- Black face of a camera. It hides the inside but lets out the infrared light of six LEDs, 15 mm from the lens axis.
- Datum: front rim of the head shell and lens axis; x sideways, y up.
- Rim: a square with well-rounded corners, 59.4 mm across and 68.9 over the corners, wall 1.6.
- Frame behind: plate 1.6 thick, rear face 8.9 behind the rim. Four windows, x ±21.3 to ±24.0, centred at y ±8, 5.1 high.
- Lens: 14 mm across, front 1.1 ahead of the rim. Cover glass 18 x 0.7, glued.
- Soft seals press on a plane 1.3 ahead of the rim: round the lens (20 across), a microphone at (0, -15) and a light sensor at (7.5, -13).
- Lamp guide at (0, 12.4), 2.0 across.
- No visible screws; it can be prised off for service, at a notch in the rim's bottom edge, 6 wide and 0.8 deep.

The face must pass infrared and look black, so it is PC dyed for that. PC also bends far enough for snaps. A polished injection mould gives the surface.

- The plate is 1.8 mm thick in the middle, slightly crowned, with edges rounded by 1.4 mm. It sits 0.7 mm inside the rim all round, so a small offset does not show.
- Lips 1.9 mm deep fit inside the shell with 0.15 mm of play and centre it.
- Four hooks reach through the frame's windows. They bend 0.94 mm on the way in, over the 8.7 mm behind their rounded roots: 1.5 x 1.3 x 0.94/8.7² = 2.4 % strain. Sharp corners at the plate would multiply that strain and can crack PC, so the roots are rounded by 0.6 mm, about half the hooks' thickness, on the two faces that bend.
- Their catches slope 25 degrees and stay bent by 0.14 mm, which draws the face onto the rim, takes up tolerances and lets go when prised.
- The glass lies flush in a recess round a 14.8 mm opening.
- Holes of 1.6 and 2.2 mm serve microphone and sensor; a 2.2 mm hole takes the lamp guide.

The part in build123d (millimetres):

```python
"""Front cover. The black face, which passes infrared. z runs forward along the lens axis; the shell's rim is at z = 28.5."""

import functools
import math
from build123d import *

WALL = 1.6
DRAFT = 0.7
RUN, FIT = 0.3, 0.1  # play of moulded fits that run, and of those that only locate
BASE_D = 74
DOME_Z = -37.6
DOME_L = 25
DOME_R = 27.7
RIM_Z, RIM_HALF, RIM_CORNER = 28.5, 29.7, 0.82  # CORNER: how far the diagonal reaches; 0.71 is a circle, 1 a square
SPACER_Z = 19.6
LED_RING_R = 15
MIC_AT = (0, -LED_RING_R)
SOUND_HOLE = 1.6
SENSOR_ANGLE = 300
SIGHT_HOLE = 2.2  # in the face, before the light sensor
LAMP_AT = (0, 12.4)
PIPE_D = 2
FACE_INSET, FACE_Z, FACE_CROWN, FACE_EDGE = 0.7, 31.6, 700, 1.4
FACE_DISH_R, FACE_INSIDE_Z, LIP_H = 21.5, 29.8, 1.9
WINDOW_D = 18
WINDOW_Z = 30.9
APERTURE = 14.8
HOOK_X, HOOK_Y, HOOK_W, HOOK_T = 23.7, 8, 4.5, 1.2
BARB, BARB_SLOPE = 0.8, 25  # its catch slopes, so that it takes up the tolerances and lets go when prised
HOOK_PRELOAD = 0.14  # each hook stays bent by so much, and draws the face onto the rim
HOOK_ROUND = 0.6  # at its root, inside and outside, since PC cracks from sharp corners
UP = (Align.CENTER, Align.CENTER, Align.MIN)
EQUATOR_Z = DOME_Z + DOME_L


def lean(length, angle=DRAFT):
    return length * math.tan(math.radians(angle))


def polar(radius, *angles):
    return [(radius * math.cos(math.radians(a)), radius * math.sin(math.radians(a))) for a in angles]


SENSOR_AT = polar(LED_RING_R, SENSOR_ANGLE)[0]


def pins(spots, d, z0, z1, mode=Mode.SUBTRACT):
    """Straight holes or pins along z."""
    with Locations(*[(x, y, min(z0, z1)) for x, y in spots]):
        Cylinder(d / 2, abs(z1 - z0), align=UP, mode=mode)


def outline(points, plane=Plane.XY):
    """A closed polygon on a plane, facing as the plane does."""
    area = sum(a[0] * b[1] - a[1] * b[0] for a, b in zip(points, points[1:] + points[:1]))
    with BuildSketch(plane) as sketch:
        Polygon(*(points if area > 0 else points[::-1]), align=None)
    return sketch.sketch


def turned(profile, mode=Mode.ADD):
    """A profile of radius and height, revolved about z."""
    return revolve(outline(profile, Plane.XZ), Axis.Z, mode=mode)


def head_half(z):
    """Half the head's width where it runs straight from the dome to the rim."""
    return DOME_R + (RIM_HALF - DOME_R) * (z - EQUATOR_Z) / (RIM_Z - EQUATOR_Z)


def head_section(z, half, shaped_as=None):
    """Four conic arcs: a circle at the dome, which fills out to a round-cornered square at the rim."""
    grown = ((z if shaped_as is None else shaped_as) - EQUATOR_Z) / (RIM_Z - EQUATOR_Z)
    corner = math.sqrt(0.5) + (RIM_CORNER - math.sqrt(0.5)) * (0.15 * grown + 0.85 * grown**2)
    weight, ends = (corner - 0.5) / (1 - corner), polar(half, 0, 90, 180, 270, 360)
    return Wire([Edge.make_bezier((*a, z), (a[0] + b[0], a[1] + b[1], z), (*b, z), weights=[1, weight, 1]) for a, b in zip(ends, ends[1:])])


@functools.cache
def face_skin():
    """The crowned plate with its rounded edge."""
    half = RIM_HALF - FACE_INSET
    with BuildPart() as plate:
        add(Solid.make_loft([head_section(RIM_Z, half), head_section(FACE_Z + 1, half - 0.3, RIM_Z)]))
        with Locations(Location((0, 0, FACE_Z - FACE_CROWN), (90, 0, 90))):
            Sphere(FACE_CROWN, mode=Mode.INTERSECT)
        fillet(plate.faces().sort_by(Axis.Z)[-1].outer_wire().edges(), FACE_EDGE)
    return plate.part


lip_z, crest = RIM_Z - LIP_H, SPACER_Z - lean(BARB, BARB_SLOPE)
barb_x, tip = HOOK_X + RUN + HOOK_PRELOAD + BARB, crest - 2.6
with BuildPart() as cover:
    add(face_skin())
    with BuildPart():  # lips that centre it in the shell
        add(Solid.make_loft([head_section(z, head_half(z) - WALL - 0.15) for z in (lip_z, RIM_Z)]))
        add(Solid.make_loft([head_section(z, head_half(lip_z) - WALL - inset, lip_z) for z, inset in ((lip_z, 1.3), (RIM_Z, 1.4))]), mode=Mode.SUBTRACT)
        Box(BASE_D, 2 * HOOK_Y + HOOK_W + 6, BASE_D, mode=Mode.SUBTRACT)
    turned([(0, RIM_Z), (FACE_DISH_R + 1, RIM_Z), (FACE_DISH_R - 0.5, FACE_INSIDE_Z), (0, FACE_INSIDE_Z)], Mode.SUBTRACT)
    pins([(0, 0)], WINDOW_D + 0.3, WINDOW_Z, FACE_Z)
    pins([(0, 0)], APERTURE, FACE_INSIDE_Z, FACE_Z)
    pins([MIC_AT], SOUND_HOLE, FACE_INSIDE_Z, FACE_Z)
    pins([SENSOR_AT], SIGHT_HOLE, FACE_INSIDE_Z, FACE_Z)
    pins([LAMP_AT], PIPE_D + 2 * FIT, FACE_INSIDE_Z, FACE_Z)
    root_z, root_x, spread = RIM_Z + 0.01, HOOK_X - HOOK_T - 0.1, HOOK_ROUND + 0.02  # the rounds end just inside the plate
    hook = [(HOOK_X + spread, RIM_Z + 0.2), (HOOK_X + spread, root_z), (HOOK_X, root_z),
            (HOOK_X, SPACER_Z + lean(RUN + HOOK_PRELOAD, BARB_SLOPE)), (barb_x, crest), (barb_x, crest - 0.3), (HOOK_X - 0.1, tip),
            (HOOK_X - HOOK_T + 0.1, tip), (root_x, root_z), (root_x - spread, root_z), (root_x - spread, RIM_Z + 0.2)]
    for side in (1, -1):
        for y in (HOOK_Y, -HOOK_Y):
            with BuildPart():
                with BuildSketch(Plane.XZ.offset(-y)):
                    add(outline([(side * x, z) for x, z in hook]))
                    fillet(vertices().group_by(Axis.Y)[-2].sort_by(Axis.X)[1:3], HOOK_ROUND)  # the two corners at the root
                extrude(amount=HOOK_W, both=True)
                flanks = [(y + way * (HOOK_W / 2 - slim), z) for way, slim, z in ((-1, 0, FACE_Z), (1, 0, FACE_Z), (1, 0.2, tip - 0.2), (-1, 0.2, tip - 0.2))]
                extrude(outline(flanks, Plane.YZ), RIM_HALF, both=True, mode=Mode.INTERSECT)

result = cover.part
```
